When a small quadcopter lands nose first, the front edge of its floor plate is what gets chipped. We want a cheap, replaceable part below it that takes the scrapes. Measured from the aircraft's centre, x forward, the floor plate ends at x = 81.5 mm and is about 38 mm wide at the nose. Two M3 screws at (68, ±15.5) hold the part up against it, with button heads 1.65 mm high underneath.

The floor plate has two lightening windows between x = 67 and 77, within 9 mm of the centre line; they should stay open. It also has two through slots for camera plates at (75.5, ±10.9), each 5.1 × 2.8 mm, and 4.4 mm wide across its corner reliefs; they are better closed from below. The ground is 5.5 mm under the floor plate. Yearly need: 10,000.

To take a knock first, the skid has to stand proud of the plate it guards. Its front edge is at x = 83, 1.5 mm ahead, and it is 39.6 mm wide, a little more than the nose.

Carbon-epoxy plate of 2.5 mm, 3K twill, is routed to shape, with no tool to pay for. With the screw heads it takes 4.15 mm of the 5.5 mm above the ground. The heads hang lower than the skid and touch flat ground before it, which is accepted for the sake of plain holes.

Two windows match those in the floor plate, so the skid adds no weight there. The material beside them runs under both camera slots and closes them. The part reaches back only to about x = 61, just behind its two 3.2 mm screw holes.

The model, in CadQuery:

```python
"""Nose skid."""

import cadquery as cq

PLATE = 2.5
M3_CLEAR = 3.2
NOSE_POST = (68, 15.5)
BOTTOM_SIDE_WINDOWS = [[(-69.2, 5.7, 1), (-60.2, 6.4, 1.2), (-58.3, 1.6, 1), (-67.3, 1.8, 1)],
                       [(-57.8, 6.8, 1), (-42.7, 4.9, 1), (-41.1, 1.2, 1), (-56, 1.7, 1)],
                       [(49.3, 11.1, 1.2), (60, 10.4, 1.2), (65.7, 1.8, 1), (55, 2, 1.2)],
                       [(67.2, 8.7, 1), (75.8, 6.3, 1), (77.3, 1.3, 1), (69, 1.3, 1)]]
NOSE_SKID_HALF = [(65.5, 0, 0), (65.5, 7, 3), (60.6, 13, 1.2), (66, 20, 2), (76, 18.2, 14), (83, 12.5, 4), (83, 7.5, 2), (80.5, 4, 4), (80.5, 0, 0)]


def flipped(corners, x=1, y=1):
    return [(x * c[0], y * c[1], *c[2:]) for c in corners]


def whole(half):
    """A half outline with its mirror image; points on the axis without a radius lie on a straight edge."""
    return [c for c in half if c[1] or c[2]] + flipped([c for c in half[::-1] if c[1]], y=-1)


def pair(place):
    return [place, (place[0], -place[1])]


def profile(corners):
    """A sketch from corners (x, y, radius)."""
    points = [c[:2] for c in corners]
    sketch = cq.Sketch().polygon(points + points[:1])
    for x, y, radius in corners:
        if radius:
            sketch = sketch.vertices(cq.selectors.NearestToPointSelector((x, y, 0))).fillet(radius).reset()
    return sketch


skid = (
    cq.Workplane("XY")
    .placeSketch(profile(whole(NOSE_SKID_HALF)))
    .extrude(PLATE)
)
windows = (
    cq.Workplane("XY")
    .placeSketch(*[profile(flipped(BOTTOM_SIDE_WINDOWS[-1], y=side)) for side in (1, -1)])
    .extrude(PLATE)
)
holes = cq.Workplane("XY").pushPoints(pair(NOSE_POST)).circle(M3_CLEAR / 2).extrude(PLATE)

result = skid.cut(windows).cut(holes)
```
